Five pivots in a robot's linkage each turn on two taper roller bearings, and this ring sets the distance between them.

- Pin: 40 mm, ground.
- Bearings: 32008 X, back to back, with their inner rings' small ends facing each other. An abutment there may be at most 46 mm across, or it touches the cage.
- The hub is 60 mm wide. Its two bearing seats are each 26 mm deep, measured from its faces.
- From joint to joint, the gap between the inner rings varies from 0.1 mm under to 0.75 mm over nominal.
- The joint is clamped with 20 kN. The rollers should feel only a light preload, 0.03 mm.
- 250 a year.

The nominal gap is 60 - 2 x 26 = 8 mm, but it varies by 0.85 mm and the preload is 0.03 mm. No finished length can suit every joint. I turn the ring 0.8 mm too long and grind it to its own joint, 0.03 mm under the measured gap. The ring then carries the clamping force, and the rollers only their preload. Shims would do it too, but they add soft faces to a stack that must stay stiff.

The outside is 46 mm, the most that the cage allows, and the bore 40.1 mm, to slide over the pin. The chamfers are 0.5 mm at the nominal length, but 0.86 mm on the longest ring, which loses least to grinding. The bearing's bore has a 1 mm corner of its own, so there the faces meet only from 42 to 44.3 mm across: 155 mm² carries 20 kN at 130 MPa. C45 tube takes that unhardened, and grinds cleanly.

The model, in FreeCAD:

```python
"""Narrow inner spacer."""

import FreeCAD as App
import Part
from FreeCAD import Vector

LEAD_IN = 0.5
PIN_D = 40
PIVOT_BEARING = (40, 68, 19)
PIVOT_SEAL = (50, 68, 7)
SEAT_DEPTH = PIVOT_BEARING[2] + PIVOT_SEAL[2]
CONE_ABUTMENT = 46
NARROW = 60


def ring_section(bore, outside, z0, z1, edge=LEAD_IN):
    """A section to revolve about Z, with its four corners chamfered."""
    r0, r1 = bore / 2, outside / 2
    points = [
        Vector(r0 + edge, 0, z0),
        Vector(r1 - edge, 0, z0),
        Vector(r1, 0, z0 + edge),
        Vector(r1, 0, z1 - edge),
        Vector(r1 - edge, 0, z1),
        Vector(r0 + edge, 0, z1),
        Vector(r0, 0, z1 - edge),
        Vector(r0, 0, z0 + edge),
    ]
    return Part.Face(Part.makePolygon(points + points[:1]))


def spacer(length, outside=PIVOT_SEAL[0]):
    section = ring_section(PIN_D + 0.1, outside, 0, length)
    return section.revolve(Vector(0, 0, 0), Vector(0, 0, 1), 360)


def make_narrow_inner_spacer():
    return spacer(NARROW - 2 * SEAT_DEPTH, CONE_ABUTMENT)


result = make_narrow_inner_spacer()
Part.show(result)
```
